Two planetary sets drive our crawler's tracks, and each needs a ring gear: 100,000 a year. It turns freely on the set's axis at about 2,100 rpm, in grease. All gears are module 0.5, 20°.

Axial sizes run outward from the face of the sun gear's large wheel:
- sun's journal, acetal, 7.6 mm across, up to 2.6
- three PA6 planets of 12 teeth, centres on a 6 mm radius, from 2.8 to 7.6
- carrier disc, acetal, 19.5 mm across, from 8.1 to 10.8
- acetal drive pinion of 18 teeth, axis 16.5 mm away, from 0.9 to 8.9

A 4 mm shaft passes 15 mm from the axis. From 8.9 on it carries a 5.7 mm hub, and at 11.2 a gear begins. The worst torque is 0.33 N m.

The neighbours fix 48 teeth outside and 36 inside. I mould both in one piece of PA6. It runs against acetal at the pinion, the journal and the carrier. Only the planets are the same material, and there it relies on grease.

The ring needs support on both sides of its teeth. A web 1.7 mm thick runs on the sun's journal with 0.15 mm of play, and a skirt runs on the carrier's rim. A 0.7 mm hub keeps the web off the sun's wheel.

The inner teeth stand only 0.3 mm inside their pitch circle, at radius 8.7. Full-height tips at 8.5 would dig into the 12-tooth planets' flanks, since the limit is √(8.46² + 2.05²) = 8.70.

The outer teeth are 6.7 mm wide. They carry 0.33 / 0.012 = 28 N, about 21 MPa at the root. The gate sits on the recessed web, clear of the thrust face.

CAD program (FreeCAD, mm):

```python
"""Ring gear. It runs on the sun by its hub and on the carrier by its skirt, so that its teeth lie between two bearings.

z points outward from the vehicle's middle; the face of the sun gear's large wheel, from which the brief measures, lies at z = 7.
"""

import math
import FreeCAD as App
import Part
from FreeCAD import Vector

DRAFT = 1.0
FINE = 0.6  # draft on deep walls, bosses and wheels
LEAD_IN = 0.3
MODULE, BACKLASH = 0.5, 0.08
RING_OUTER = 48
RING_TEETH = 36
JOURNAL_PLAY = 0.15
SUN_X = 3.4
SUN_W = 3.6
RING_X = 7.9
PLANET_X = 9.8
CARRIER_X = 15.1
PLANET_W = 4.8
SUN_JOURNAL = 7.6
CARRIER_D = 19.5
CARRIER_T = 2.7


def tan(angle):
    return math.tan(math.radians(angle))


def polar(radius, angle):
    return Vector(radius * math.cos(math.radians(angle)), radius * math.sin(math.radians(angle)), 0)


def posts(z, d, height, draft=FINE):
    """Round boss, d across at z."""
    base, direction = Vector(0, 0, z), Vector(0, 0, math.copysign(1, height))
    if draft:
        return Part.makeCone(d / 2, d / 2 - abs(height) * tan(draft), abs(height), base, direction)
    return Part.makeCylinder(d / 2, abs(height), base, direction)


def holes(part, z, d, depth, draft=0):
    return part.cut(posts(z, d, depth, draft))


def bores(part, z, d, depth, draft=0):
    """Hole with a lead-in at the mouth."""
    part = holes(part, z, d, depth, draft)
    return holes(part, z, d + 2 * LEAD_IN, math.copysign(LEAD_IN, depth), 45)


def teeth(count, tip=1.0, root=1.25, backlash=BACKLASH):
    """The outline of an involute gear with a pressure angle of 20 degrees and a tooth on +x. Each flank is one arc."""
    pitch = MODULE * count / 2
    base, outer, inner = pitch * math.cos(math.radians(20)), pitch + tip * MODULE, pitch - root * MODULE

    def involute(angle):
        return math.tan(angle) - angle

    def half(radius):
        return math.degrees((math.pi * MODULE - backlash) / 4 / pitch + involute(math.radians(20)) - involute(math.acos(min(base / radius, 1))))

    foot = max(base, inner)
    radii, corners = (foot, (foot + outer) / 2, outer), []
    for k in range(count):
        rising, falling = ([polar(r, 360 * k / count + s * half(r)) for r in radii[::-s]] for s in (-1, 1))
        corners.append((polar(inner, 360 * k / count - half(foot)), rising, falling, polar(inner, 360 * k / count + half(foot))))
    edges = []

    def line(a, b):
        if a.distanceToPoint(b) > 1e-6:
            edges.append(Part.LineSegment(a, b).toShape())

    for (start, rising, falling, end), after in zip(corners, corners[1:] + corners[:1]):
        line(start, rising[0])
        edges.append(Part.Arc(*rising).toShape())
        line(rising[-1], falling[0])
        edges.append(Part.Arc(*falling).toShape())
        line(falling[-1], end)
        line(end, after[0])
    return Part.Face(Part.Wire(edges))


def toothed(outline, z0, z1):
    return outline.translated(Vector(0, 0, z0)).extrude(Vector(0, 0, z1 - z0))


hub, end = SUN_X + SUN_W + 0.2, PLANET_X + PLANET_W
ring = toothed(teeth(RING_OUTER), RING_X, end)
ring = ring.fuse(posts(RING_X, SUN_JOURNAL + 3, hub - RING_X))
ring = ring.fuse(posts(end, CARRIER_D + 2.9, CARRIER_X + CARRIER_T - 0.2 - end, DRAFT)).removeSplitter()
ring = bores(ring, CARRIER_X + CARRIER_T - 0.2, CARRIER_D + JOURNAL_PLAY + 0.05, end - CARRIER_X - CARRIER_T + 0.2, FINE)
ring = ring.cut(toothed(teeth(RING_TEETH, 1.25, 0.6, -BACKLASH), PLANET_X - 0.2, end))
ring = holes(ring, hub, SUN_JOURNAL + JOURNAL_PLAY, PLANET_X - hub)

result = ring.removeSplitter()
Part.show(result)
```
